- Closes the cable window in the back of a robot arm's base, and carries the supply connector and a battery board.
- Datum: the floor and the window's centre line. The window is 142 mm wide and runs from 12 to 122 mm up. The flat face round it is 210 mm wide and 144 mm high.
- The base has six M5 threads, 86 mm either side of centre, at heights of 18, 72 and 126 mm.
- Connector, size 16B: cut-out 82 × 35 mm, four M4 screws on 103 × 32 mm, 8 mm long under a 4 mm flange. It may stand or lie.
- Board, inside: 66 × 88 mm, on four standoffs with 4.2 mm shanks, 56 × 78 mm apart.
- The plug is pushed in and latched by hand. Indoors, dust and some overspray.
- 200 a year.

Connector and board must both fit in front of a 142 mm window. With the connector lying flat they would need 82 + 66 = 148 mm side by side, and one above the other they would leave only 110 − 35 − 66 = 9 mm of the height. So it stands upright, 40 mm to one side, and the board sits 33 mm to the other. That leaves 22.5 mm between cut-out and board.

The plate is S235 sheet, laser cut, since it is flat and has one large opening. At 196 × 132 mm it laps the window on all sides and takes the six M5 screws in its margin. It is 4 mm thick because the connector's screws have exactly 4 mm left under the flange: they fill the thread and end flush inside. The M4 holes are tapped and the four standoff holes reamed to 4.2 mm in a jig, as a laser edge is too rough for either. The edges are tumbled, then the plate is painted with the M4 threads and the standoff holes plugged, as paint on their walls would spoil both fits.

CAD program (build123d, mm):

```python
"""Connector plate, drawn lying: x runs across from the window's centre line, y up from the floor, and z inward from the outer face.

The ways and levels of the rows of screws are the whole arm's, whose x looks forward."""

import math
from collections import namedtuple
from build123d import *

LEAD_IN = 0.5
G18 = 9.73  # pipe thread G1/8
DRILL_POINT = 140
PITCH = {3: 0.5, 4: 0.7, 5: 0.8, 6: 1, 8: 1.25, G18: 0.907, 10: 1.5, 12: 1.75}
TAP_DRILL = {3: 2.5, 4: 3.3, 5: 4.2, 6: 5, 8: 6.8, G18: 8.8, 10: 8.5, 12: 10.2}
CLEARANCE = {3: 3.4, 4: 4.5, 5: 5.5, 6: 6.6, 8: 9, 10: 11, 12: 13.5}
O_GROOVE = 3
WAY = {"+X": (1, 0, 0), "-X": (-1, 0, 0), "+Y": (0, 1, 0), "-Y": (0, -1, 0), "+Z": (0, 0, 1), "-Z": (0, 0, -1)}
Screws = namedtuple("Screws", "way level spots size length standard", defaults=["ISO4762"])
Holes = namedtuple("Holes", "kind way level spots d depth")


def at(way, level=0, spot=(0, 0)):
    """A place whose z looks along way."""
    k = "XYZ".index(way[1])
    return Plane((*spot[:k], level, *spot[k:]), (0, 1, 0) if k == 0 else (1, 0, 0), WAY[way]).location


def places(row):
    return [at(row.way, row.level, spot) for spot in row.spots]


def grid(wide, high, about=(0, 0)):
    return [(about[0] + u * wide / 2, about[1] + v * high / 2) for u, v in ((1, 1), (-1, 1), (-1, -1), (1, -1))]


def under(row, depth):
    return row.level - depth * int(row.way[0] + "1")


def slot_outline(row):
    return [(*spot, row.d / 2) for spot in row.spots]


def chamfered(profile):
    """The corners of a lathe profile of (r, z) or (r, z, chamfer)."""
    out = []
    for before, corner, after in zip([profile[-1], *profile], profile, [*profile[1:], profile[0]]):
        for other in (before, after) if corner[2:] else ():
            share = corner[2] / math.dist(corner[:2], other[:2])
            out.append(tuple(a + (b - a) * share for a, b in zip(corner[:2], other[:2])))
        if not corner[2:]:
            out.append(corner)
    return out


def half_section(profile):
    return Face(Wire.make_polygon([(r, 0, z) for r, z in chamfered(profile)]))


def cutter(row):
    r, cone = row.d / 2, 1 / math.tan(math.radians(DRILL_POINT / 2))
    if row.kind == "blind tap":
        core, floor = TAP_DRILL[row.d] / 2, -row.depth - 2 * PITCH[row.d]
        wall = [(r, 0), (r, -row.depth), (core, -row.depth), (core, floor), (0, floor - core * cone)]
    elif row.kind == "dowel":
        wall = [(r, 0), (r, -row.depth), (r - 0.04, -row.depth - 0.6), (0, -row.depth - 0.6 - r * cone)]
    elif row.kind == "point":
        wall = [(r, 0), (r, -row.depth), (0, -row.depth - r * cone)]
    elif row.kind == "groove":
        return Solid.revolve(half_section(grid(O_GROOVE, row.depth, (r, -row.depth / 2))), 360, Axis.Z)
    elif row.kind == "seat":
        wall = [(r + LEAD_IN, 0), (r, -LEAD_IN), (r, -row.depth), (0, -row.depth)]
    else:
        wall = [(r, 0), (r, -row.depth), (0, -row.depth)]
    return Solid.revolve(half_section([(0, 0), *wall]), 360, Axis.Z)


def cutters(row):
    if row.kind == "slot":
        return [prism(slot_outline(row), row.way[1], row.level, under(row, row.depth))]
    tool = cutter(row)
    return [tool.moved(place) for place in places(row)]


def machine(rows):
    """Sinks rows of holes into the part that is being built."""
    if rows:
        add([tool for row in rows for tool in cutters(row)], mode=Mode.SUBTRACT)


def rounded(*corners):
    """An outline from its corners (u, v, radius), anticlockwise."""
    circles = []
    for before, (u, v, r), after in zip([corners[-1], *corners], corners, [*corners[1:], corners[0]]):
        a, b = (Vector(u, v) - Vector(*before[:2])).normalized(), (Vector(*after[:2]) - Vector(u, v)).normalized()
        centre = Vector(u, v) + (b - a).normalized() * (r / ((a + b).length / 2))
        circles.append((centre.X, centre.Y, math.copysign(r, a.cross(b).Z)))
    return circles


def oblong(u0, u1, v0, v1, r):
    return rounded((u1, v0, r), (u1, v1, r), (u0, v1, r), (u0, v0, r))


def sketch(outline, axis="Z", level=0, inset=0):
    """An outline as a face: a string drawn anticlockwise round circles (u, v, radius), hollow ones negative."""
    circles = [(Vector(u, v), r - inset) for u, v, r in outline]
    if len(circles) == 1:
        edges = [Edge.make_circle(circles[0][1], Plane(circles[0][0]))]
    else:
        normals = []
        for (a, p), (b, q) in zip(circles, [*circles[1:], circles[0]]):
            normals.append(math.atan2((b - a).Y, (b - a).X) - math.acos((p - q) / (b - a).length))
        edges = []
        for k, (centre, r) in enumerate(circles):
            turn = (normals[k] - normals[k - 1]) % math.tau - math.tau * (r < 0)
            arc = [centre + Vector(math.cos(t), math.sin(t)) * r for t in (normals[k] - turn, normals[k] - turn / 2, normals[k])]
            following, q = circles[(k + 1) % len(circles)]
            edges += [Edge.make_three_point_arc(*arc), Edge.make_line(arc[2], following + Vector(math.cos(normals[k]), math.sin(normals[k])) * q)]
    plane = {"X": Plane.YZ.offset(level), "Y": Plane.XZ.offset(-level), "Z": Plane.XY.offset(level)}[axis]
    return Face(Wire(edges)).transform_shape(plane.reverse_transform)


def prism(outline, axis, start, end, inset=0):
    return Solid.extrude(sketch(outline, axis, start, inset), Vector(WAY["+" + axis]) * (end - start))


BOX_BACK = -238
CONNECTOR_PLATE_THICK = 4
CONNECTOR_PLATE = oblong(-98, 98, 6, 138, 6)
CONNECTOR_FACE = BOX_BACK - CONNECTOR_PLATE_THICK
CONNECTOR_PLATE_SCREWS = Screws("-X", CONNECTOR_FACE, [(y, z) for y in (-86, 86) for z in (18, 72, 126)], 5, 12)
CONNECTOR_AT = (-40, 67)
CONNECTOR_FLANGE = 4
CONNECTOR_CUT_OUT, CONNECTOR_HOLES = (35, 82), (32, 103)
CONNECTOR_SCREWS = Screws("-X", CONNECTOR_FACE - CONNECTOR_FLANGE, grid(*CONNECTOR_HOLES, CONNECTOR_AT), 4, 8)
BOARD_AT = (33, 72)
BOARD_THICK = 1.6
BOARD_PITCH = (56, 78)
STANDOFF_D, STANDOFF_LENGTH = 4.2, 10
BOARD_LEVEL = CONNECTOR_FACE + STANDOFF_LENGTH
BOARD_SCREWS = Screws("+X", BOARD_LEVEL + BOARD_THICK, grid(*BOARD_PITCH, BOARD_AT), 3, 6)
CONNECTOR_PLATE_HOLES = [Holes("tap", "+Z", CONNECTOR_PLATE_THICK, CONNECTOR_SCREWS.spots, 4, CONNECTOR_PLATE_THICK),
                         Holes("ream", "+Z", CONNECTOR_PLATE_THICK, BOARD_SCREWS.spots, STANDOFF_D, CONNECTOR_PLATE_THICK)]


def connector_plate_blank():
    with BuildSketch() as blank:
        add(sketch(CONNECTOR_PLATE))
        with Locations(CONNECTOR_AT):
            RectangleRounded(*CONNECTOR_CUT_OUT, 3, mode=Mode.SUBTRACT)
        with Locations(*CONNECTOR_PLATE_SCREWS.spots):
            Circle(CLEARANCE[5] / 2, mode=Mode.SUBTRACT)
    return blank.sketch


with BuildPart() as part:
    extrude(connector_plate_blank(), CONNECTOR_PLATE_THICK)
    machine(CONNECTOR_PLATE_HOLES)

result = part.part
```
